Each drone has two spinning-disc atomizers, so plan for 40,000 of these motor housings a year. The housing closes the lower end of a hollow stalk and hangs in a rotor's downwash.

Datum: the joint with the stalk, on the axis, z up. The stalk's end is 58 mm across outside. It takes three 2.9 mm tapping screws from below on a 66 mm circle, at 60°, 180° and 300°. Leads come down through the stalk to the top of the motor.

The motor is 34 mm across and 46 mm long. Its lower face has four M3 threads on a 25 mm circle, at 45° to the axes, and an 8 mm shaft pointing down. A flat liquid-feed cover, 80 mm across, goes under the housing on the same four screws; it has driver holes in line with the tapping screws. Its 10 mm hose, with a clip 11.4 mm across, stands up beside the housing, 28 mm from the axis at 0°.

The motor, with its driver electronics built in, takes 300 W; allow 50 W of heat. It is sealed, but spray mist surrounds it. Motor, cover and disc pull with less than 10 N at full thrust.

Ten newtons is nothing for a housing this size; the 50 W of heat decides. A plastic cup would insulate the motor, so I use aluminium, die-cast in A380 because the shape needs no machining. It is tumbled and painted against the mist.

The motor stands on the cup's floor, and its four screws clamp floor and feed cover together. Heat passes through that contact into a 2 mm wall that the downwash sweeps.

Left plain, that wall would be too small. It would show the air about 0.010 m². At 60 W/m²K, fair for a 10 m/s wash, 50 W would hold it 50 / (60 × 0.010) = 83 K above the air: near 120 °C on a 35 °C day, with the motor and its electronics hotter still. So the cup has 21 upright fins at 15° steps, from 30° round to 330°, which leaves the hose its room at 0°. Reaching from the narrow part out to 28 mm from the axis, they double the surface to about 0.020 m² and halve the wall's mean rise to 50 / (60 × 0.020) = 42 K: near 77 °C on the same day, with the floor, the motor and its electronics still hotter. They add some 26 g. To draw with the outer mould half they taper downward by 1° a side, from 3 mm thick to 1.3 mm. They stay clear of the screwdriver and end 4 mm above the feed cover, so that air and drops can leave.

The cup starts at the stalk's 58 mm and narrows to 41 mm round the motor. That leaves a 1.5 mm gap at the side and keeps the hot wall close. The narrowing also lets both mould halves draw. At 66 mm high it leaves 18 mm above the motor for the leads to bend.

Three ears, 3 mm thick, carry the screws outside the 58 mm wall, where a driver reaches them from below. The floor has a 10 mm hole for the 8 mm shaft.

The model, in CadQuery:

```python
"""Atomizer cup."""

import cadquery as cq

CLEAR = {3: 3.4, 4: 4.5, 5: 5.5, 6: 6.6}
WALL = 2
BELLY_D = 58
CUP_H = 66
CUP_D = 41
CUP_PCD = 66
SPINNER_PCD = 25


def outline(points):
    """A polygon with rounded corners; a point's third number is its own radius."""
    corners = [p[:2] for p in points]
    sketch = cq.Sketch().polygon(corners + corners[:1])
    for p in points:
        if len(p) > 2:
            corner = cq.selectors.NearestToPointSelector((p[0], p[1], 0))
            sketch = sketch.reset().vertices(corner).fillet(p[2])
    return sketch.reset()


def turned(profile):
    """Revolves a profile of (radius, z) about z."""
    return cq.Workplane("XZ").placeSketch(outline(profile)).revolve(360, (0, 0, 0), (0, 1, 0))


def cup_profile(inset):
    belly, low = BELLY_D / 2 - inset, CUP_D / 2 - inset
    return [(0, 0), (belly, 0), (belly - 0.3, -14, 8), (low + 0.6, -36, 20), (low, inset - CUP_H, 3 - inset), (0, inset - CUP_H)]


ear = cq.Sketch().rect(10, 7).vertices().fillet(3).reset()
cup_ears = (
    cq.Workplane("XY")
    .polarArray(CUP_PCD / 2 - 1.2, 60, 360, 3)
    .placeSketch(ear)
    .extrude(-3, taper=1)
)

# cooling fins, with room for the hose at 0 degrees
fins = (
    cq.Workplane("XY", origin=(0, 0, -14))
    .polarArray(22, 30, 15, 21, fill=False)
    .rect(12, 3)
    .extrude(4 - CUP_H + 14, taper=1)
)

floor_holes = (
    cq.Workplane("XY", origin=(0, 0, -CUP_H))
    .circle(10 / 2)
    .extrude(WALL)
    .polarArray(SPINNER_PCD / 2, 45, 360, 4)
    .circle(CLEAR[3] / 2)
    .extrude(WALL)
)

ear_holes = (
    cq.Workplane("XY")
    .polarArray(CUP_PCD / 2, 60, 360, 3)
    .circle(3.2 / 2)
    .extrude(-3)
)

cup = (
    turned(cup_profile(0))
    .union(cup_ears)
    .union(fins)
    .cut(turned(cup_profile(WALL)))
    .cut(floor_holes)
    .cut(ear_holes)
)

result = cup
```
